Design the rear wall of a road robot's welded steel hull. Datum: road under the axle; x forward, y left, z up.

- Wall face: x -48, between sides at y ±180, from the floor (z 110) to the deck (z 314), which reaches back to x -94.
- Battery, 160 wide, z 114 to 200, slides through. Its gasket covers y ±90, z 108 to 210; M5 screws at y ±98, z 157.
- Through the wall (y, z): hose stems with 19 mm seals, changed from outside, (0, 276), (60, 244); outlet grommet for a 32 hole (-96, 228); M16 socket (166, 256); 12.7 mm socket (166, 232).
- Handle: 16 mm tube, ends at x -85, y ±155, z 294, grip at x -150, lifted with 400 N. Round each leg a 4 mm plate, x -96 to -92, y ±118 to ±182, z 278 to 310, is welded to handle, rear panel and hull side.
- From above (x, y): M5 deck screws (-64, ±82); M5 screws that hold the antenna arm's bridge through the deck (-68, ±53); M5 mast screws from below (-74, 141), (-74, 167); G3/8 stems (-67, -112), (-67, -152); 8 mm grommet (-72, 112).

Rain; 200 a year.

The wall has to seal a battery mouth and also act as the beam that carries the handle. I use 2 mm S235, laser cut and bent, because it is welded into a steel hull. The top turns back 46 mm under the deck and ends in a lip 44 high, so wall, flange and lip form a channel across the hull. The handle's ends pass through the lip and can be welded to its inner face, and to the 4 mm plates on its rear face. Lifting puts 400 x 58 = 23 N m into lip and plates, and I expect little margin, so this needs a test.

The mouth is 164 wide, 2 mm clear of the battery on each side. Below it the sheet runs down to z 106, so that the gasket's lower edge has metal to seal on. The stem holes are 21 mm, which lets the 19 mm seals out. Two tabs on each side, 20 high, locate the panel in the hull's sides. M5 threads would be short in 2 mm sheet, so 6.4 mm holes take clinch nuts.

The part in CadQuery (millimetres):

```python
"""Rear panel. Rear wall with a top flange and a lip: the beam that carries handle, mast and arm."""

import cadquery as cq

SHEET, BEND_R = 2, 2
PLATE = 3
CLEAR = {3: 3.4, 4: 4.5, 5: 5.5, 6: 6.6, 8: 9}
CLINCH_HOLE = {4: 5.4, 5: 6.4}
SOCKET_D, COAX_D, PANEL_PLAY = 16, 12.7, 0.3  # M12 panel socket with M16x1.5 thread; TNC bulkhead with 1/2-28 thread
TYRE_D = 330
AXLE_Z = TYRE_D / 2
DECK_Z = 316
HULL_TOP = DECK_Z - SHEET
HULL_Y = 182
INNER_Y = HULL_Y - SHEET
TAIL_X = -92
REAR_X = -48
LIP_Z = 270
FLOOR_Z = 110
HANDLE_D = 16
HANDLE_Y = 155
HANDLE_Z = 294
TAB = 20
PANEL_TABS = (150, 260)
REAR_COAX, BEACON_INLET = (166, 232), (166, 256)  # y, z
TAIL_SCREWS = [(-64, 82), (-64, -82)]
BEACON_LEAD_HOLE = (-72, 112)
GROMMET_HOLE = 8
BRIDGE_SCREW_X, BRIDGE_SCREW_Y = (-68, -20), 53
MAST_AT = (-56, 154)
FOOT_HEEL_SCREWS = [(-18, 13), (-18, -13)]
GEARBOX = 80
PACK_Y = 80
PACK_H = 86
PACK_Z = FLOOR_Z + 2 * SHEET
PACK_MOUTH = 2
PACK_EAR_Y = 98
PACK_EAR_Z = PACK_Z + PACK_H / 2
PACK_FLANGE_Y, PACK_FLANGE_Z = 90, (108, 210)
SHELF_Z = AXLE_Z + GEARBOX / 2
SHELF_TOP = SHELF_Z + PLATE
TANK_WALL = 3
TANK_Z = SHELF_TOP + 7
SUMP_Y = -96
STEM_X, FILL_Y, VENT_Y = -67, -112, -152
STEM_HOLE = 17.5
PORT_HOLE = 21
FILL_JET = (0, 276)
STIR_JET = (60, 244)
OUTLET_BORE = 20
OUTLET_HOLE = 32
OUTLET_Z = TANK_Z + TANK_WALL + OUTLET_BORE / 2


def across(x):
    """The plane at x, with y and z as its axes."""
    return cq.Workplane("YZ", origin=(x, 0, 0))


def wall_plate(width, z0, z1):
    """A plate in the rear wall, centred on y = 0."""
    return cq.Workplane("XY", origin=(REAR_X, 0, z0)).box(SHEET, width, z1 - z0, centered=(False, True, False))


BRIDGE_SCREWS = [(x, s * BRIDGE_SCREW_Y) for x in BRIDGE_SCREW_X for s in (1, -1)]
HEEL_SCREWS = [(MAST_AT[0] + x, MAST_AT[1] + y) for x, y in FOOT_HEEL_SCREWS]
STEMS = [(STEM_X, FILL_Y), (STEM_X, VENT_Y)]
TANK_PORTS = [FILL_JET, STIR_JET]

mouth, sill, head = PACK_Y + PACK_MOUTH, PACK_FLANGE_Z[0] - 2, PACK_Z + PACK_H + PACK_MOUTH

# Bent sheet: rear wall, top flange and lip
panel = (
    cq.Workplane("XZ", origin=(0, INNER_Y, 0))
    .polyline([
        (REAR_X, FLOOR_Z),
        (REAR_X + SHEET, FLOOR_Z),
        (REAR_X + SHEET, HULL_TOP),
        (TAIL_X, HULL_TOP),
        (TAIL_X, LIP_Z),
        (TAIL_X + SHEET, LIP_Z),
        (TAIL_X + SHEET, HULL_TOP - SHEET),
        (REAR_X, HULL_TOP - SHEET),
    ])
    .close()
    .extrude(2 * INNER_Y)
    .edges("|Y and >>Z[-2]").fillet(BEND_R)
    .edges("|Y and >Z").fillet(BEND_R + SHEET)
)

# Side tabs and the flange below the pack mouth
for z in PANEL_TABS:
    panel = panel.union(wall_plate(2 * HULL_Y, z - TAB / 2, z + TAB / 2))
panel = panel.union(wall_plate(2 * (PACK_FLANGE_Y + 2), sill, PACK_Z + 6).edges("|X").fillet(3))

# Pack mouth
panel = panel.cut(wall_plate(2 * mouth, PACK_Z - SHEET, head).edges("|X and >Z").fillet(8))

wall_holes = (
    across(REAR_X)
    .pushPoints([(s * PACK_EAR_Y, PACK_EAR_Z) for s in (1, -1)]).circle(CLINCH_HOLE[5] / 2)
    .pushPoints([REAR_COAX]).circle((COAX_D + PANEL_PLAY) / 2)
    .pushPoints([BEACON_INLET]).circle((SOCKET_D + PANEL_PLAY) / 2)
    .pushPoints(TANK_PORTS).circle(PORT_HOLE / 2)
    .pushPoints([(SUMP_Y, OUTLET_Z)]).circle(OUTLET_HOLE / 2)
    .extrude(SHEET)
)
lip_holes = (
    across(TAIL_X)
    .pushPoints([(s * HANDLE_Y, HANDLE_Z) for s in (1, -1)]).circle((HANDLE_D + 0.2) / 2)
    .extrude(SHEET)
)
top_holes = (
    cq.Workplane("XY", origin=(0, 0, HULL_TOP - SHEET))
    .pushPoints(TAIL_SCREWS + BRIDGE_SCREWS[:2]).circle(CLINCH_HOLE[5] / 2)
    .pushPoints(HEEL_SCREWS).circle(CLEAR[5] / 2)
    .pushPoints(STEMS).circle(STEM_HOLE / 2)
    .pushPoints([BEACON_LEAD_HOLE]).circle(GROMMET_HOLE / 2)
    .extrude(SHEET)
)

result = panel.cut(wall_holes).cut(lip_holes).cut(top_holes)
```
